- What it does: keeps a 2.45 kg battery on its shelf when the robot that carries it jolts or falls over. Allow 3 g upward, 72 N.
- Datum: shelf top under the battery's centre; x across, y back, z up.
- Battery: 160 (x) x 100 (y) x 80 (z) mm. It lies on foam that is 8 mm thick when squeezed, and needs the same foam above it.
- Leave 2 mm at each end of the battery in x, for thin foam strips.
- In y other parts stop the battery: the shelf's lip behind it, 18 mm high, and a bracket in front, each 2 mm from it.
- Sockets on the battery's top at x = ±60, y = -40, each 14 x 8 mm, must stay free.
- M4 threads in the shelf at x = ±92, y = ±11.
- The battery is changed with a hex key from behind.
- 50 a year, indoors.

A top-hat strap over the battery holds it down and sideways with one piece. Its inside is 164 mm wide, the battery and 2 mm at each end, and 96 mm high, the battery between two 8 mm foam layers.

It is 40 mm wide. That takes two screws in each foot, and its edge at y = -20 stays 16 mm clear of the sockets.

Aluminium sheet of 1.5 mm is enough. Each foot holds 36 N with a lever of about 9 mm from leg to screws: 333 N mm over 40 x 1.5² / 6 = 15 mm³ is 22 MPa. The top bends more. Two foam pads press on it, centred 34 mm to each side of the middle and so 48 mm from the legs: 36 x 48 = 1728 N mm is 115 MPa if the corners turned freely. Sheet of 5052-H32 yields at about 160 MPa at the least, and the stiff corners take about half of that moment, which leaves room for the foam's own push.

The feet reach 20 mm beyond the legs, so the screw heads sit clear of the bends. The blank is laser-cut and bent from the feet inward, because the feet would be hard to reach once the legs are up. Tumbling takes off the sharp edges; indoors it needs no coating.

The part in CadQuery (millimetres):

```python
"""Battery strap."""

import cadquery as cq

PANEL, PANEL_R = 1.5, 1.5  # the strap's sheet and its inside bend radius
PANEL_BEND = PANEL + PANEL_R
CLEAR = {2: 2.4, 3: 3.4, 4: 4.5, 5: 5.5, 6: 6.6}  # clearance holes, ISO 273
BATTERY = (160, 100, 80)
BATTERY_PLAY = 2
PAD_FITTED = 8
STRAP_W, STRAP_FOOT, STRAP_H = 40, 20, 2 * PAD_FITTED + BATTERY[2] + PANEL
STRAP_SCREWS = [(x, y) for x in (-92, 92) for y in (-11, 11)]

half = BATTERY[0] / 2 + BATTERY_PLAY + PANEL  # to the legs' outer faces

strap = (
    cq.Workplane("XZ")
    .moveTo(0, STRAP_H)
    .lineTo(half - PANEL_BEND, STRAP_H)
    .tangentArcPoint((PANEL_BEND, -PANEL_BEND))
    .lineTo(half, PANEL_BEND)
    .tangentArcPoint((PANEL_R, -PANEL_R))
    .lineTo(half + STRAP_FOOT, PANEL)
    .lineTo(half + STRAP_FOOT, 0)
    .lineTo(half + PANEL_R, 0)
    .tangentArcPoint((-PANEL_BEND, PANEL_BEND))
    .lineTo(half - PANEL, STRAP_H - PANEL_BEND)
    .tangentArcPoint((-PANEL_R, PANEL_R))
    .lineTo(0, STRAP_H - PANEL)
    .close()
    .extrude(STRAP_W / 2, both=True)
    .mirror("YZ", union=True)
)

screws = cq.Workplane("XY").pushPoints(STRAP_SCREWS).circle(CLEAR[4] / 2).extrude(PANEL)

result = strap.cut(screws)
```
